- Lid over a satellite antenna at the top of an underwater vehicle's mast.
- It closes a housing of 148 x 78 mm with round ends and a 3 mm wall. Datum: the housing's top face, on its centre.
- An antenna plate lies on four supports level with that face: 3 mm thick, 141.4 x 71.4 mm, round ends. The lid must hold it down.
- M4 threads in the housing below: x ±54, y ±25; the plate has holes there.
- The antenna stands on the plate, 56 x 54 mm and 24 mm high, and needs a clear view upward through the lid.
- The space floods. No air may stay trapped under the lid, or the vehicle's trim will change.
- Seawater, sun, and a hand's pull of 100 N; 12 are needed each year.

Satellite signals must come through the roof, so the lid is PA12, powder printed like any hollow part wanted a dozen times a year. The roof and walls are 3 mm.

Its outline matches the housing, and the 142 x 72 mm inside leaves 0.3 mm round the antenna plate. At 41 mm overall height the roof lies 11 mm above the antenna.

Four 12 mm posts hang from the roof and end 3 mm above the lid's rim. That is the plate's thickness, so one set of long M4 screws closes the lid and clamps the plate at the same four places. The screw heads are sunk flush, and the top edge has a 1 mm chamfer, which gives ropes little to catch on.

The highest point under a flat roof moves to its edge as soon as the vehicle tilts, so a single 6 mm hole in the middle would let out only part of the air. Pitched by 5°, the lid would keep about 11 ml at its raised end, which the brief forbids. The roof therefore has six more 6 mm holes close to the wall: at x ±67, y 0 and at x ±40, y ±32. Tilted by 5° in any direction, it then keeps less than 0.1 ml, which lifts the mast by no more than 0.1 g.

CAD program (build123d, mm):

```python
"""Mast cap."""

from functools import cache
from build123d import *

AIR_HOLE_D = 6
AIR_HOLE_END_X = 67  # these and the next lie close to the wall, where air gathers when the vehicle tilts
AIR_HOLE_FLANK_AT = (40, 32)
HEAD_L = 148
HEAD_W = 78
CAP_H = 41
HEAD_WALL = 3
PILLAR_AT = (54, 25)
PILLAR_D = 12
DECK_T = 3
CLEARANCE = {3: 3.4, 4: 4.5, 5: 5.5, 6: 6.6, 8: 9, 10: 11}
SUNK_HEAD = 2.24
SINK = 0.2
POINT = 0.3  # of a 118 degree drill, in diameters
Z = Vector(0, 0, 1)
CORNERS = [(1, 1), (-1, 1), (-1, -1), (1, -1)]
ON_BASE = (Align.CENTER, Align.CENTER, Align.MIN)


def plain(at, along, d, depth):
    return {"at": Vector(at), "along": Vector(along), "d": d, "depth": depth}


def clear(at, along, m, depth):
    return plain(at, along, CLEARANCE[m], depth)


def sunk(at, along, m, depth):
    return {**clear(at, along, m, depth), "countersink": round(SUNK_HEAD * m + 2 * SINK, 2)}


def drill(holes):
    """Cuts the holes out of the piece that is being built."""
    tools = []
    for h in holes:
        r, depth = h["d"] / 2, h["depth"]
        mouth = h.get("countersink", h.get("tap", h["d"])) / 2
        side = [(mouth + 0.5, -0.5), (r, mouth - r)] if "countersink" in h else [(mouth, h["tap_depth"]), (r, h["tap_depth"])] if "tap" in h else []
        outline = [(0, -1.5), (side[0][0] if side else r, -1.5), *side, (r, depth), (0, depth + POINT * h["d"])]
        face = Face(Wire.make_polygon([(u, 0, v) for u, v in outline]))
        tools.append(Solid.revolve(face, 360, Axis.Z).moved(Location(Plane(h["at"], z_dir=h["along"]))))
    add(tools, mode=Mode.SUBTRACT)


def stadium(length, width, z=0.0):
    with BuildSketch(Plane.XY.offset(z)) as sketch:
        SlotOverall(length, width)
    return sketch.sketch


PILLARS = [(sx * PILLAR_AT[0], sy * PILLAR_AT[1]) for sx, sy in CORNERS]


def mast_cap_holes():
    return [sunk((x, y, CAP_H), -Z, 4, CAP_H) for x, y in PILLARS]


def air_holes():
    """One in the middle, one at each end and two on each flank."""
    flanks = [(sx * AIR_HOLE_FLANK_AT[0], sy * AIR_HOLE_FLANK_AT[1]) for sx, sy in CORNERS]
    places = [(0, 0), (AIR_HOLE_END_X, 0), (-AIR_HOLE_END_X, 0), *flanks]
    return [plain((x, y, CAP_H), -Z, AIR_HOLE_D, HEAD_WALL + 1) for x, y in places]


@cache
def make_mast_cap():
    with BuildPart() as cap:
        extrude(stadium(HEAD_L, HEAD_W), CAP_H)
        chamfer(cap.edges().group_by(Axis.Z)[-1], 1)
        extrude(stadium(HEAD_L - 2 * HEAD_WALL, HEAD_W - 2 * HEAD_WALL), CAP_H - HEAD_WALL, mode=Mode.SUBTRACT)
        with Locations(*((x, y, DECK_T) for x, y in PILLARS)):
            Cylinder(PILLAR_D / 2, CAP_H - DECK_T - 2, align=ON_BASE)
        drill(mast_cap_holes() + air_holes())
    return cap.part


result = make_mast_cap()
```
